- Vacuum wall, earth conductor and backbone of a beam position monitor; 20 a year.
- Datum: beam axis, and z = 0 on the upstream flange's outer face. Bore 30 mm.
- Upstream flange: seat at z = 7.6, with a socket 38.1 across and 1.2 deep.
- Electrode spool: seats at z = 86.6. Its spigot is 38.05 across and 1 long; a ring 31.78 across reaches 1.5 in.
- The spool's four strips, at 0, 90, 180 and 270°, are 5.72 wide, between radii 15 and 15.89, and reach z = 9.4. For 50 ohm they need 1.62 to 1.79 of vacuum at each side and 1.70 to 1.85 behind.
- Four radial feedthroughs at z = 14.7, in line with the strips: ends 4.93 across, seated at radius 19.25, 3.6 clear inside.
- Magnet poles at 45° to the strips, 32 apart, z = 27 to 77; room to 45 diameter between them. The field must stay undisturbed.
- One bar outside, factor 3; baked at 120 °C.

The tube has to be wide behind the strips and narrow at the poles. It is 40.6 mm round, with four flats 31.75 mm across from z = 23.2 to 81.1, which clears the poles at both ends.

Stainless 316 is weldable and barely magnetic. The tube is turned and bored in one chucking, so the spigot runs true to the bore. The slots are broached one by one and run right through, 9.12 mm wide with the floor at radius 17.65. This leaves 1.70 mm beside each strip and 1.76 mm behind it.

The wall is 0.875 mm at the middle of a flat. R2 slot corners keep 1.15 mm to the flats; square ones would leave 0.6 mm.

The upstream spigot is 38.05 mm across and 0.8 mm long, so the shoulder seats before the spigot bottoms. The far socket is 2 mm deep and clears the spool's ring by 0.5 mm. Counterbores of 5.05 mm locate the feedthroughs.

CAD program (CadQuery, mm):

```python
"""Bore tube."""

from math import sqrt
import cadquery as cq

BORE = 30
CHANNELS = 4
LEAD_IN = 0.25  # chamfer that clears the root of a mating shoulder
FLANGE_T = 7.1
BOSS_H = 0.5
SOCKET_D = 38.1
SPIGOT_D = SOCKET_D - 0.05
TUBE_D = 40.6
TUBE_SHOULDER, TUBE_END = FLANGE_T + BOSS_H, 86.6
TUBE_SPIGOT = 0.8
TUBE_START = TUBE_SHOULDER - TUBE_SPIGOT
ACROSS_FLATS, FLATS_FROM, FLATS_TO, FLATS_TURN = 31.75, 23.2, 81.1, 45
SLOT_W, SLOT_FLOOR_R, SLOT_CORNER = 9.12, 17.65, 2
PORT_AT = 14.7
PORT_D, SEAT_D, SEAT_R = 3.6, 5.05, 19.25  # port, and the feedthrough's counterbore with its floor
END_SOCKET_DEPTH = 2  # takes the spool's spigot


def revolved(*corners):
    """A solid from (diameter, z) corners, revolved about z."""
    return (cq.Workplane("XZ").polyline([(d / 2, z) for d, z in corners]).close()
            .revolve(360, (0, 0), (0, 1)))


def electrode_slot():
    """One electrode slot, from the beam's axis outward."""
    corner_x = sqrt(SLOT_FLOOR_R**2 - (SLOT_W / 2)**2)
    return (cq.Workplane("XY")
            .moveTo(0, -SLOT_W / 2)
            .lineTo(corner_x, -SLOT_W / 2)
            .threePointArc((SLOT_FLOOR_R, 0), (corner_x, SLOT_W / 2))
            .lineTo(0, SLOT_W / 2)
            .close()
            .extrude(TUBE_END)
            .edges("|Z").edges(">X").fillet(SLOT_CORNER))


slot = electrode_slot()
port = cq.Workplane("YZ", origin=(0, 0, PORT_AT)).circle(PORT_D / 2).extrude(TUBE_D)
seat = cq.Workplane("YZ", origin=(SEAT_R, 0, PORT_AT)).circle(SEAT_D / 2).extrude(TUBE_D)

tube = revolved((0, TUBE_START), (SPIGOT_D, TUBE_START), (SPIGOT_D, TUBE_SHOULDER),
                (TUBE_D, TUBE_SHOULDER), (TUBE_D, TUBE_END), (SOCKET_D + 2 * LEAD_IN, TUBE_END),
                (SOCKET_D, TUBE_END - LEAD_IN), (SOCKET_D, TUBE_END - END_SOCKET_DEPTH),
                (0, TUBE_END - END_SOCKET_DEPTH))
tube = tube.cut(cq.Workplane("XY").circle(BORE / 2).extrude(TUBE_END))

flats = (cq.Workplane("XY", origin=(0, 0, FLATS_FROM))  # flats for the magnet's poles
         .transformed(rotate=(0, 0, FLATS_TURN))
         .circle(TUBE_D)
         .rect(ACROSS_FLATS, ACROSS_FLATS)
         .extrude(FLATS_TO - FLATS_FROM))

for k in range(CHANNELS):
    for tool in (slot, port, seat):
        tube = tube.cut(tool.rotate((0, 0, 0), (0, 0, 1), 360 * k / CHANNELS))

result = tube.cut(flats)
```
